- Carries the front of a rubber track on a pool robot. The left one also drives the brush; one design should serve both sides.
- Datum: wheel axis; x outward from the robot's middle.
- Axle 52 mm above the floor. Track: 3 mm band with 4 mm lugs, from x 105 to 144.
- Inside the track: teeth 3 mm high from x 105 to 138, pitch 12.7 mm at mid-band, and edge lugs 2.5 mm high from x 141 to 144.
- Shaft end: 7.8 mm, in two flanged bushes, 10 mm outside and 7.5 mm long, between x 116.2 and 132.2. An M4 screw with a 12 mm washer holds the wheel.
- Brush idler: 13 teeth, module 1.25, x 105.3 to 113.3, 29.4 mm off the axis.
- Loads: 30 N from the floor; 82 N on a gear tooth if the brush jams.
- Wet, sandy, 39 rpm; 80,000 a year.

The floor fixes the radius: 52 − 3 − 4 = 45 mm under the band. At mid-band that is 46.5 mm, and 2π × 46.5 / 12.7 = 23, so the rim has 23 ribs between the track's teeth.

The idler fixes the gear inside the rim. At 29.4 mm off the axis, 13 teeth of module 1.25 run in a ring of 60. Moulding the ring into the wheel saves a gear and a joint. On the right wheel it runs idle, which is cheaper than a second mould.

Acetal slides well when wet and makes good teeth. A guide ring from x 138.5 to 140.5 runs between the track's teeth and edge lugs with 0.5 mm on each side, and so keeps the track on both ways.

The hub's bore is 9.92 mm, a press fit for the bushes. A 17 mm recess sinks the screw. The face is dished, and two jaws in the mould form the lane for the edge lugs.

The part in FreeCAD (millimetres):

```python
"""Front wheel, along z, which is the brief's x: outward from the robot's middle."""

import math
import FreeCAD as App
import Part
from FreeCAD import Vector

WALL = 2.5
FRONT_AXLE = (-130, 50)
TRACK_X = (105, 144)
BAND, LUG = 3, 4
RIDE = 2  # the axle's height, the second figure above, counts from a level so far above the floor
FRONT_TENSION = 0.5
FRONT_R = FRONT_AXLE[1] + RIDE - BAND - LUG - FRONT_TENSION
FRONT_RIBS = 23
WHEEL_FACE_X = 148
HUB_X = (117.2, 131.2)
HUB_RECESS = 17
JOURNAL_D = 8
SQUEEZE = 0.08
RING_X, EDGE_LUG = (138.5, 140.5), (3.8, 3, 2.5)  # a ring on each wheel runs between the track's teeth and its edge lugs (along, across, height), and guides it both ways
BRUSH_MODULE = 1.25
FRONT_TEETH = 60
BACKLASH = 0.25
AXLE_BUSH = (JOURNAL_D, 10, 7.5, 15)


def polar(r, degrees):
    return r * math.cos(math.radians(degrees)), r * math.sin(math.radians(degrees))


def bezier(*poles):
    curve = Part.BezierCurve()
    curve.setPoles(list(poles))
    return curve.toShape()


def outline(points):
    """A closed wire in the XZ plane. Among corners (u, v, blend), eased over that length, a point (u, v) pulls the run between two of them into a curve."""
    if all(len(p) == 2 for p in points):
        points = [(*p, 0) for p in points]
    at = [Vector(p[0], 0, p[1]) for p in points]
    count, corners, edges = len(at), [k for k, p in enumerate(points) if len(p) == 3], []

    def eased(k, way):
        return at[k] + (at[(k + way) % count] - at[k]).normalize() * points[k][2]

    for k, j in zip(corners, corners[1:] + corners[:1]):
        pulls = [at[i % count] for i in range(k + 1, j if j > k else j + count)]
        edges.append(bezier(eased(k, 1), *pulls, eased(j, -1)) if pulls else Part.makeLine(eased(k, 1), eased(j, -1)))
        if points[j][2]:
            edges.append(bezier(eased(j, -1), at[j], eased(j, 1)))
    return Part.Wire(edges)


def turned(profile):
    """A half section (r, z) revolved about the z axis."""
    return Part.Face(outline(profile)).revolve(Vector(0, 0, 0), Vector(0, 0, 1), 360)


def involute(module, teeth, z, thick, above, below):
    """Teeth of 20 degrees pressure angle, one of them on +x: so much thicker than half the pitch, so high above and below the pitch circle."""
    pitch = module * teeth / 2
    base, tip, root = pitch * math.cos(math.radians(20)), pitch + above, pitch - below

    def half_angle(r):
        roll, at_pitch = math.acos(base / max(r, base)), math.radians(20)
        return math.degrees((math.pi * module / 2 + thick) / (2 * pitch) + math.tan(at_pitch) - at_pitch - math.tan(roll) + roll)

    start, edges = max(base, root), []
    for k in range(teeth):
        def point(r, way, turn=k * 360 / teeth):
            return Vector(*polar(r, turn + way * half_angle(r)), z)
        rise = [start, (start + tip) / 2, tip]
        if root < base:
            edges.append(Part.makeLine(point(root, -1), point(start, -1)))
        edges.append(Part.Arc(*[point(r, -1) for r in rise]).toShape())
        edges.append(Part.makeLine(point(tip, -1), point(tip, 1)))
        edges.append(Part.Arc(*[point(r, 1) for r in rise[::-1]]).toShape())
        if root < base:
            edges.append(Part.makeLine(point(start, 1), point(root, 1)))
        edges.append(Part.makeLine(point(root, 1), point(root, -1, (k + 1) * 360 / teeth)))
    return Part.Wire(edges)


r = FRONT_R
ribs = FRONT_RIBS
tension = FRONT_TENSION
module = BRUSH_MODULE
teeth = FRONT_TEETH

x0, x1 = TRACK_X
lean = (x1 - x0) * math.tan(math.radians(0.55))
lane = r + tension - EDGE_LUG[2] - 0.2  # the track's edge lugs run here, outside the guide ring
cored = (module * (teeth / 2 + 1.25) + 2, lane - 2.2)  # a groove in the face, where the rim is thick enough for one
recess, face, seat_r = HUB_RECESS / 2, WHEEL_FACE_X, (AXLE_BUSH[1] - SQUEEZE) / 2


def drum(z, less):
    corners = [(r - 3.3 - less, -1.8 + less), (r + tension - less, -1.3 + less), (r + tension - less, 1.3 - less), (r - 3.3 - less, 1.8 - less)]
    points = [Vector(*polar(at, (k + 0.5) * 360 / ribs + math.degrees(off / at)), z) for k in range(ribs) for at, off in corners]
    return Part.makePolygon(points + points[:1])


def ring(z, less):
    return involute(module, teeth, z, BACKLASH / 2 + 0.1 - 2.1 * less, 1.25 * module + 0.1 - less, 0.62 * module + less)


section = [(seat_r, HUB_X[0], 0), (7.6, HUB_X[0], 0), (7.9, HUB_X[1] - WALL, 0.5), (recess + 2.4, HUB_X[1] - WALL, 1), (recess + 2.7, face - 6.2, 0.5), (r * 0.42, face - 2.2, 6),
           (r * 0.75, face - 2.4), (r - 3.8, x1 + 0.5, 0), (r, x1 + 0.6, 0), (r, x1 + 2.5, 1.3),
           (r - 2.2, x1 + 2.7, 0.5), (r - 2.8, x1 + 1.7, 0), (r - 3.7, x1 + 2.8, 0.5), (r * 0.75, face), (r * 0.41, face + 0.5, 6),
           (recess + 0.3, face - 4, 1.2), (recess, HUB_X[1], 0), (seat_r, HUB_X[1], 0)]

part = Part.makeLoft([drum(x0, lean), drum(RING_X[0] + 0.5, 0.03)], True, True)
part = part.fuse(turned([(0, RING_X[0]), (r + tension, RING_X[0]), (r + tension, RING_X[1]), (lane + 0.1, RING_X[1] + 0.1), (lane, x1 + 0.6), (r - 4, x1 + 0.6), (r - 4, x1 + 1.5), (0, x1 + 1.5)]))
part = part.cut(Part.makeLoft([ring(x0 - 0.1, 0), ring(x1 + 1.6, lean)], True, True))
part = part.fuse(turned(section)).removeSplitter()
if cored[1] > cored[0]:
    part = part.cut(turned([(cored[0], RING_X[1]), (cored[1], RING_X[1]), (cored[1] + 0.1, face), (cored[0] - 0.1, face)]))
seat_edges = [e for e in part.Edges if isinstance(e.Curve, Part.Circle) and abs(e.Curve.Radius - seat_r) < 0.01]
part = part.makeChamfer(0.4, seat_edges)

result = part
Part.show(result)
```
